A mobile robot charges through two metal contacts under its steel floor plate. This part carries them and keeps them off the steel.

Datum: the floor under the robot's centre, y to the rear, z up.
- The floor plate's underside is at z = 27.5. It has a window 28 wide and 44 long, centred at y = 124, and M4 nuts at x = ±22, y = 124.
- Two contacts, each 30 wide, 16 long and 3 thick, are centred at y = 110 and 138. Each has M3 screws at x = ±8, in metal sleeves 5 mm across that must reach through this part.
- The contacts' lower faces must lie between z = 17 and 24.
- Casters swing past at x = ±42.
- 32 V and 3.2 A; wet floors; dock pins push upward at each docking.
- 2,000 a year.

The part has to insulate when wet and stay flat, so I take acetal, which soaks up very little water. It needs only an outline and holes, so it is laser-cut from 4 mm sheet with no tool. That thickness puts the contact faces at 27.5 − 4 − 3 = 20.5 mm, in the middle of the pins' range.

The outline is 58 × 56 mm with 6 mm corners. It laps the steel round the window by 15 mm at the sides and 6 mm at the ends, and reaches 6 mm past the contacts fore and aft. It stays 13 mm clear of the casters.

The four sleeve holes are 5.2 mm. The sleeves stand as high as the sheet is thick, so the contact screws clamp metal and don't loosen as the plastic creeps. Two 4.5 mm holes at x = ±22 take the M4 screws. Their 7.6 mm heads stay 3.2 mm clear of the line of the contacts' edges.

The part in FreeCAD (millimetres):

```python
"""Contact block."""

import FreeCAD as App
import Part
from FreeCAD import Vector

SIDES = (1, -1)
THIN_WALL = 2.5  # the plastic skirt under the floor plate's edge; here it only helps to set the plate's height
CLEARANCE = 25
FLOOR_Z = CLEARANCE + THIN_WALL
CONTACT_YS = (110, 138)
CONTACT_SCREW_X = 8
CONTACT_BLOCK = (58, 56, 4)


def both(*points):
    """Points and their mirror images across the centre line."""
    return [(s * p[0], *p[1:]) for p in points for s in SIDES]


BLOCK_SCREWS = both((22, sum(CONTACT_YS) / 2))
CLEAR = {3: 3.4, 4: 4.5, 5: 5.5, 6: 6.6}


def dots(*groups):
    """Round holes through the block: pairs of places and a diameter."""
    z = FLOOR_Z - CONTACT_BLOCK[2] - 1
    return [
        Part.makeCylinder(d / 2, CONTACT_BLOCK[2] + 2, Vector(x, y, z))
        for points, d in groups
        for x, y in points
    ]


CONTACT_SCREWS = both(*((CONTACT_SCREW_X, y) for y in CONTACT_YS))
CONTACT_SLEEVE_D = 5

length, width, height = CONTACT_BLOCK
carrier = Part.makeBox(
    length, width, height,
    Vector(-length / 2, sum(CONTACT_YS) / 2 - width / 2, FLOOR_Z - height),
)
corners = [e for e in carrier.Edges if e.BoundBox.ZLength > height / 2]
carrier = carrier.makeFillet(6, corners)
carrier = carrier.cut(dots((CONTACT_SCREWS, CONTACT_SLEEVE_D + 0.2), (BLOCK_SCREWS, CLEAR[4])))

result = carrier
Part.show(result)
```
